Under the nose panel of a robotic mower, a comb closes the front and parts tall grass ahead of the blades. It is also what the mower leans on when it runs into something.

Positions in mm: x forward of the rear axle, y from the middle, z above ground.
- Nose panel: lower edge at z 77 in the middle, rising to z 78 at y ±95, then falling to z 53 at y ±152. Its four mounting bosses end at x 338, y ±30 and ±80, z 88, and take 2.9 mm thread-forming screws from behind.
- Chassis: two shelves end at x 334.7, y ±36.5 to ±73.5, z 89.5 to 92.5. They take a 150 N push from the nose through the comb.
- Caster wheels sweep forward to x 320.
- Nothing may stand ahead of x 360.
- Ground clearance: 45 in the middle, 30 at the corners.
- Sun, wet grass, stones and frost.
- 30,000 a year.

It gets knocked daily, so I want a plastic that bends and comes back: PP, injection moulded and drawn forward along the fins. Order it as an impact copolymer with a UV stabiliser: plain PP turns brittle near 0 °C, and sunlight makes it crack.

A 3 mm plate sits against the panel's bosses, with its back at x 335. It is 0.3 mm clear of the shelves, so a push on the nose lands there and not on the screws.

Ten fins at 20 mm pitch stand up to 20 mm ahead of the plate. They taper from 2.8 mm at the plate to 2.1 mm at the tip, with 5 mm radii at their roots against side blows. Those radii would leave thick spots that sink, so grooves core them out from behind. A 2 mm rail joins the fins along the top, so a stone can't push one aside alone.

The fins end at z 52. Two hollow wedges with 2.4 mm walls fill the corners under the sloping panel edge, down to z 38.

The part in build123d (millimetres):

```python
"""Comb. The front is toward -x here: x 335 ahead of the rear axle is -335."""

import math
from build123d import *

SIDES = (-1, 1)  # left, right
DRAFT = 0.7
SMALL_CLEAR = 3.3
COMB_FINS, FIN_PITCH, FIN_TOP, FIN_FOOT, FIN_X, FIN_SWEEP, FIN_RAKE = 10, 20, 76.3, 52, -358, 6, 4.5
COMB_BACK, COMB_WALL, COMB_TOP, COMB_Y, COMB_RAIL, FIN_ROOT = -335, 3, 94, 98, 2, 5
COMB_SCREWS = [(s * y, 88) for y in (30, 80) for s in SIDES]
WEDGE, WEDGE_FACE, WEDGE_TURN = [(96, 77, 1), (151.5, 52.5, 1.5), (121, 38, 4), (96, 38, 4)], (-352, 97, 38), (8, 8)


def tan(degrees):
    return math.tan(math.radians(degrees))


def both(points):
    """Points and their mirror images across y = 0, in order round an outline."""
    return [*points, *((x, -y, *rest) for x, y, *rest in reversed(points) if y)]


def shifted(places, by):
    return [(x + by[0], y + by[1], *rest) for x, y, *rest in places]


def outline(corners, inset=0.0, z=0.0, plane=Plane.XY):
    """A face through corners (x, y, radius), drawn in by inset."""
    points = [Vector(c[0], c[1]) for c in corners]
    hand = math.copysign(1, sum(a.cross(b).Z for a, b in zip(points, points[1:] + points[:1])))
    runs = []
    for before, here, after, corner in zip(points[-1:] + points[:-1], points, points[1:] + points[:1], corners):
        a, b = (here - before).normalized(), (after - here).normalized()
        here += Vector(-a.Y - b.Y, a.X + b.X) * (hand * inset / (1 + a.dot(b))) + Vector(0, 0, z)
        if len(corner) > 2 and corner[2]:
            half = math.acos(a.dot(b)) / 2
            radius = corner[2] - inset * hand * math.copysign(1, a.cross(b).Z)
            reach = radius * math.tan(half)
            runs.append([here - a * reach, here + (b - a).normalized() * radius * (1 / math.cos(half) - 1), here + b * reach])
        else:
            runs.append([here])
    edges = []
    for run, following in zip(runs, runs[1:] + runs[:1]):
        edges += [Edge.make_three_point_arc(*run)] if len(run) > 1 else []
        edges.append(Edge.make_line(run[-1], following[0]))
    return plane.location * Face(Wire(edges))


def prism(corners, wide, narrow, inset=0.0, draft=DRAFT, plane=Plane.XY):
    """A drafted block over corners: full size at the height wide, drawn in toward the height narrow."""
    ends = [outline(corners, inset, wide, plane), outline(corners, inset + abs(narrow - wide) * tan(draft), narrow, plane)]
    return Solid.make_loft([end.outer_wire() for end in ends], ruled=True)


def bosses(places, d, tip, root, draft=DRAFT, mode=Mode.ADD, plane=Plane.XY):
    """Round bosses, d across at the height tip and wider toward root; subtracted, they are drafted pockets."""
    low, high = sorted((tip, root))
    radii = [d / 2 + abs(z - tip) * tan(draft) for z in (low, high)]
    with Locations(*(plane.location * Pos(p[0], p[1], (low + high) / 2) for p in places)):
        Cone(*radii, high - low, mode=mode) if draft else Cylinder(d / 2, high - low, mode=mode)


def holes(places, d, start, end, plane=Plane.XY):
    bosses(places, d, start, end, 0, Mode.SUBTRACT, plane)


def rib(a, b, thick, tip, root, plane=Plane.XY, draft=0.55):
    """A drafted rib from a to b, thick at the height root."""
    across = (Vector(b[0] - a[0], b[1] - a[1]).normalized() * thick / 2).rotate(Axis.Z, 90)
    corners = [(p[0] + s * across.X, p[1] + s * across.Y) for p, s in ((a, 1), (b, 1), (b, -1), (a, -1))]
    return prism(corners, root, tip, draft=draft, plane=plane)


ALONG_X = Plane.YZ  # sketches in y and z, heights along x


def wedge(inset):
    """The right corner wedge of the comb as a solid, inset under its skin."""
    block = prism([(y, z, max(r, inset + 0.6)) for y, z, r in WEDGE], COMB_BACK + bool(inset), -362, inset, plane=ALONG_X)
    face = Plane(Location(WEDGE_FACE) * Rot(0, 0, -WEDGE_TURN[1]) * Rot(0, 90 + WEDGE_TURN[0], 0))
    return block.split(face.offset(inset), Keep.TOP)


def fin_tip(y):
    return FIN_X + FIN_SWEEP * (y / (COMB_FINS * FIN_PITCH / 2)) ** 2


def fin(y):
    """A fin with its rounded roots."""
    wall, foot = COMB_BACK - COMB_WALL, FIN_ROOT + 1.6
    half = lambda tip: [(tip, 1.05, 0.9), (wall, 1.4, FIN_ROOT), (wall, foot), (wall + 1, foot)]
    rings = [outline(shifted(both(half(fin_tip(y) + rake)), (0, y)), z=z).outer_wire() for rake, z in ((0, FIN_FOOT - 1), (FIN_RAKE, FIN_TOP + 1))]
    return Solid.make_loft(rings, ruled=True)


def fin_grooves():
    """They core out the fins' roots from behind"""
    groove = lambda y: [(y - 2.8, FIN_FOOT + 1.5), (y + 2.8, FIN_FOOT + 1.5), (y + 2.8, FIN_TOP - 1.5), (y - 2.8, FIN_TOP - 1.5)]
    return [prism(groove((k - (COMB_FINS - 1) / 2) * FIN_PITCH), COMB_BACK, COMB_BACK - COMB_WALL, draft=35, plane=ALONG_X) for k in range(COMB_FINS)]


places, wall = [(k - (COMB_FINS - 1) / 2) * FIN_PITCH for k in range(COMB_FINS)], COMB_BACK - COMB_WALL
with BuildPart() as rail:
    add(prism(both([*((fin_tip(y) + FIN_RAKE - 0.4, y) for y in (*places[COMB_FINS // 2 :], COMB_Y - 1)), (wall + 1, COMB_Y - 1.3)]), FIN_TOP - COMB_RAIL - 1, FIN_TOP + 1, draft=0))
    add(rib((-COMB_Y, FIN_TOP + 0.5 - COMB_RAIL / 2), (COMB_Y, FIN_TOP + 0.5 - COMB_RAIL / 2), COMB_RAIL + 1.4, FIN_X - 1, COMB_BACK, ALONG_X), mode=Mode.INTERSECT)
with BuildPart() as comb:
    add([rail.part, *(fin(y) for y in places)])
    add(prism([(-COMB_Y, FIN_FOOT + 0.1), (COMB_Y, FIN_FOOT + 0.1), (COMB_Y, FIN_TOP), (-COMB_Y, FIN_TOP)], COMB_BACK, FIN_X - 1, plane=ALONG_X), mode=Mode.INTERSECT)
    add(prism([(-COMB_Y, FIN_FOOT), (COMB_Y, FIN_FOOT), (COMB_Y, COMB_TOP, 4), (-COMB_Y, COMB_TOP, 4)], COMB_BACK, wall, plane=ALONG_X))
    add([wedge(0), wedge(0).mirror(Plane.XZ)])
    add([wedge(2.4), wedge(2.4).mirror(Plane.XZ), *fin_grooves()], mode=Mode.SUBTRACT)
    holes(COMB_SCREWS, SMALL_CLEAR, COMB_BACK + 1, COMB_BACK - 4, ALONG_X)

result = comb.part
```
